Please design the piece that carries the roll drive at the root of a robot's forearm. The datum is the drive's mounting face; "up" is toward the elbow.

The drive drops in from above. Its flange is 110 mm across with twelve M4 on 102 mm. Below the datum its motor is 72 mm across down to 42 mm, then narrower. The elbow's neck, 130 mm across, begins 30 mm up, with a sealed gap of 2 mm.

Below, the forearm is 104 mm across and its end face is 39 mm under the datum. It has a 94 mm H7 socket, 7 mm deep, six M4 threads on 82 mm in the socket's floor, and a 4 mm pin 41.5 mm off the axis, midway between two of the threads and standing 2.5 mm proud. A flute 0.5 mm deep in the neck's outside marks the roll's zero, 75° clockwise of the pin seen from above; the piece needs one to match.

Bending reaches about 100 N m, and the drive can peak at 107 N m of twist. The outside is hosed every day and must have no ledges.

Everything here is round about one axis, so it is turned from 6061-T6 tube and nickel plated.

The top bore is 110 mm and 28 mm deep for the drive. Under it the room is 92 mm wide, and at the bottom a 12 mm flange closes in to 72.5 mm, just clear of the motor. That leaves a ring where M4 heads on the 82 mm circle fit between motor and wall. They are tightened from inside before the drive goes in, so no screw shows outside. At 5 kN each and 0.15 friction, six hold 6 × 5,000 × 0.15 × 0.041 = 184 N m against the 107 peak.

The spigot is turned small enough to be h6 once plated, for the H7 socket, and is 7.3 mm long, so it bottoms in the socket and leaves a 0.3 mm seam outside. An O-ring on the spigot keeps water from going further. Outside, the wall flares from 104 to 130 mm through large radii. A step at the top end carries the face seal.

Two details keep the outside free of ledges. The corner at the seam is only deburred: a 0.5 mm chamfer would open the seam to 0.8 mm at the surface and bare 0.5 mm of the forearm's end. The seam is still a slot 5 mm deep, too narrow to fill from outside, so a 2 mm bead of food-grade silicone goes on the shoulder above the spigot before the piece is fitted, and what the screws press out is wiped off flush once they are tight. The zero mark's flute is cut with a 3 mm ball-nosed cutter and runs out in a slope 1.1 mm long, where a square end would leave a flat 0.5 mm deep.

CAD program (CadQuery, mm):

```python
"""Forearm cone."""

import math
import cadquery as cq

REGISTER = 0.015
LEAD_IN = 0.5
PITCH = {2: 0.4, 3: 0.5, 4: 0.7, 5: 0.8, 6: 1, 8: 1.25}
CLEARANCE = {3: 3.4, 4: 4.5, 5: 5.5, 6: 6.6, 8: 9, 12: 14}
SEAL_WIDTH = 3.5
SEAL_STEP = 2
MARK_D, MARK_DEPTH, MARK_LENGTH = 3, 0.5, 8  # a flute on each side of a seal: in line, the axis is at zero
COVER_SCREW = 4

BRIM = 5
GEAR_SCREWS = 12
LINK_DOWEL = (4, 8)  # diameter and length of the pin that clocks the cone on the forearm

GEAR_OD, GEAR_PCD, GEAR_SCREW = 110, 102, 4
GEAR_FLANGE, GEAR_BEARING = 3, 18.5
GEAR_SCREW_LENGTH = 35  # of the screws into the drive's seat
GEAR_RING_Z = GEAR_FLANGE + BRIM + GEAR_BEARING
GEAR_THREAD = GEAR_SCREW_LENGTH - GEAR_RING_Z + 2 * PITCH[GEAR_SCREW]

THIN_CORD = 1.5
O_GROOVE = (2, 1.15)  # width, depth

SEAT_4 = -138
JOINT_RADIUS = 65
JOINT_DEPTH = 28  # of the seat under the housing's end face
JOINT_MARK = 15  # degrees round the seal to the zero marks
FOREARM_TOP, FOREARM_RADII = -177, (37, 52)
CONE_SPIGOT = (94, 7)
CONE_PCD = 82
CONE_BORE = 72.5
CONE_ROOM = 92
CONE_GRIP = 12
CONE_SEAL = CONE_SPIGOT[0] - 2 * O_GROOVE[1] + THIN_CORD  # mean diameter of the O-ring
CONE_DOWEL = (0, 41.5)
DOWEL_SOCKET = 3


def polar(radius, angle):
    return radius * math.cos(math.radians(angle)), radius * math.sin(math.radians(angle))


def half_section(profile):
    """A closed (r, z) outline. A third number rounds that corner, or chamfers it if negative."""
    points = [corner[:2] for corner in profile]
    sketch = cq.Sketch().polygon(points + points[:1])
    for r, z, size in (corner for corner in profile if len(corner) == 3):
        sketch.reset().vertices(cq.NearestToPointSelector((r, z, 0)))
        if size > 0:
            sketch.fillet(size)
        else:
            sketch.chamfer(-size)
    return sketch.reset()


CONE_END = FOREARM_TOP - SEAT_4 - CONE_SPIGOT[1]
CONE_GROOVE = CONE_END + 2.5


def cone_profile():
    """The outer corner at the seam is only deburred: a chamfer would bare a ledge of the forearm's end."""
    r, seam = (CONE_SPIGOT[0] - REGISTER) / 2, FOREARM_TOP - SEAT_4 + 0.3
    # The end of a turned housing, from the outside in, with the step for the face seal.
    stepped_rim = [
        (JOINT_RADIUS, JOINT_DEPTH - SEAL_STEP),
        (JOINT_RADIUS - SEAL_WIDTH, JOINT_DEPTH - SEAL_STEP),
        (JOINT_RADIUS - SEAL_WIDTH, JOINT_DEPTH, -0.3),
    ]
    return [
        (CONE_BORE / 2, CONE_END),
        (r, CONE_END, -LEAD_IN),
        (r, seam),
        (FOREARM_RADII[1], seam),
        (FOREARM_RADII[1] + 1, seam + 11, 30),
        (JOINT_RADIUS, seam + 42, 40),
        *stepped_rim,
        (GEAR_OD / 2, JOINT_DEPTH, -LEAD_IN),
        (GEAR_OD / 2, 0),
        (CONE_ROOM / 2, 0),
        (CONE_ROOM / 2, CONE_END + CONE_GRIP),
        (CONE_BORE / 2, CONE_END + CONE_GRIP, -LEAD_IN),
    ]


cone = (
    cq.Workplane("XZ")
    .placeSketch(half_section(cone_profile()))
    .revolve(360, (0, 0, 0), (0, 1, 0))
)

o_groove = (
    cq.Workplane("XY", origin=(0, 0, CONE_GROOVE))
    .circle(CONE_SEAL / 2 + THIN_CORD)
    .circle((CONE_SEAL - THIN_CORD) / 2)
    .extrude(O_GROOVE[0])
)
cone = cone.cut(o_groove)

# Blind threads, drilled two pitches deeper.
gear_spots = cq.Workplane("XY").polarArray(GEAR_PCD / 2, 180 / GEAR_SCREWS, 360, GEAR_SCREWS)
threads = gear_spots.circle(GEAR_SCREW / 2).extrude(-GEAR_THREAD)
cores = gear_spots.circle((GEAR_SCREW - PITCH[GEAR_SCREW]) / 2).extrude(
    -(GEAR_THREAD + 2 * PITCH[GEAR_SCREW])
)
cone = cone.cut(threads).cut(cores)

end = cq.Workplane("XY", origin=(0, 0, CONE_END))
screw_holes = (
    end.polarArray(CONE_PCD / 2, 0, 360, 6)
    .circle(CLEARANCE[COVER_SCREW] / 2)
    .extrude(CONE_GRIP)
)
cone = cone.cut(screw_holes)

# Blind hole for the pin, drilled a little deeper.
dowel_spot = end.pushPoints([CONE_DOWEL])
cone = cone.cut(dowel_spot.circle(LINK_DOWEL[0] / 2).extrude(DOWEL_SOCKET))
cone = cone.cut(dowel_spot.circle((LINK_DOWEL[0] - 0.2) / 2).extrude(DOWEL_SOCKET + 1))

# A ball-nosed cutter lets the flute run out in a slope, without a ledge.
mark_r, mark_length = MARK_D / 2, SEAL_STEP + MARK_LENGTH
mark_x, mark_y = polar(JOINT_RADIUS + mark_r - MARK_DEPTH, JOINT_MARK)
housing_mark = (
    cq.Workplane("XZ", origin=(mark_x, mark_y, JOINT_DEPTH - mark_length))
    .moveTo(0, -mark_r)
    .threePointArc(polar(mark_r, -45), (mark_r, 0))
    .lineTo(mark_r, mark_length)
    .lineTo(0, mark_length)
    .close()
    .revolve(360, (0, 0, 0), (0, 1, 0))
)
cone = cone.cut(housing_mark)

result = cone
```
